To free a rotary table from its crank, the operator turns the sleeve that carries the worm through 50 degrees. This part is what the hand grips.

- It sits on the sleeve's 35.96 mm spigot, between a shoulder and a scale collar 20 mm further out.
- It must turn with the sleeve under a firm one-handed twist, about 5 N m, and come off for service.
- Hands are oily, and coolant splashes it.
- The machine's surface is 48.4 mm below the spigot's axis at the closest, and fingers need room.
- 600 a year.

Oily fingers need a large, rough grip. The ring is 73 mm in diameter, which leaves 11.9 mm to the machine's surface at its lowest point. It has two bands of diamond knurling, each 7.5 mm wide and 0.7 mm deep, with a plain groove between them.

At 5 N m the fingers need 5 / 0.0365 = 137 N round the rim.

It is turned from free-cutting bar, knurled and blackened. The 36 mm bore slides onto the spigot. One radial M6 set screw at mid-length holds it, so it slides off once the handwheel and scale collar are removed. A length of 19.5 mm fills the space but stays clear of the scale collar.

CAD program (build123d, mm):

```python
"""Knurled ring."""

from build123d import *

EDGE = 0.5
SPIGOT_D = 36
RING_D = 73
RING_H = 19.5
RING_CORE, KNURL_Z, KNURL_W, KNURL_STARTS, KNURL_PITCH, KNURL_DEPTH = 70, (1, 11), 7.5, 90, 2.5, 0.7


def half_section(*corners):
    """Half a turned section through (diameter, z) corners; a third number chamfers that corner, or rounds it if negative."""
    with BuildSketch(Plane.XZ) as section:
        Polygon(*[(d / 2, z) for d, z, *_ in corners], align=None)
        for d, z, size in (corner for corner in corners if len(corner) == 3):
            (chamfer if size > 0 else fillet)(section.vertices().sort_by_distance((d / 2, z, 0))[0], abs(size))
    return section.sketch


def ring_section(bore, d, h, lower=EDGE, upper=EDGE):
    return half_section((bore, 0), (d, 0, lower), (d, h, upper), (bore, h))


def knurled_band():
    """A disc whose rim is cut into diamonds by right- and left-handed grooves."""
    rows = round(2 * KNURL_W / KNURL_PITCH)

    def point(k, row):
        return Vector(RING_D / 2 - KNURL_DEPTH * ((k + row + 1) % 2), 0, row * KNURL_PITCH / 2).rotate(Axis.Z, 180 * k / KNURL_STARTS)

    sides = [((-1, 0), (0, 1)), ((0, 1), (1, 0)), ((1, 0), (0, -1)), ((0, -1), (-1, 0))]
    facets = [[point(k, row), *(point(k + a, row + b) for a, b in side)] for row in range(rows + 1) for k in range(1 - row % 2, 2 * KNURL_STARTS, 2)
              for side in sides if all(0 <= row + b <= rows for _, b in side)]
    ends = [[point(k, row) for k in range(2 * KNURL_STARTS)] for row in (0, rows)]
    return Solid(Shell([Face(Wire.make_polygon(corners)) for corners in facets + ends]))


with BuildPart() as ring:
    revolve(ring_section(0, RING_CORE, RING_H), Axis.Z)
    with Locations([(0, 0, z) for z in KNURL_Z]):
        add(knurled_band())
    add([Solid.make_cylinder(SPIGOT_D / 2, RING_H), Solid.make_cylinder(6 / 2, RING_D, Plane((0, 0, RING_H / 2), z_dir=(-1, 0, 0)))], mode=Mode.SUBTRACT)  # set screw

result = ring.part
```
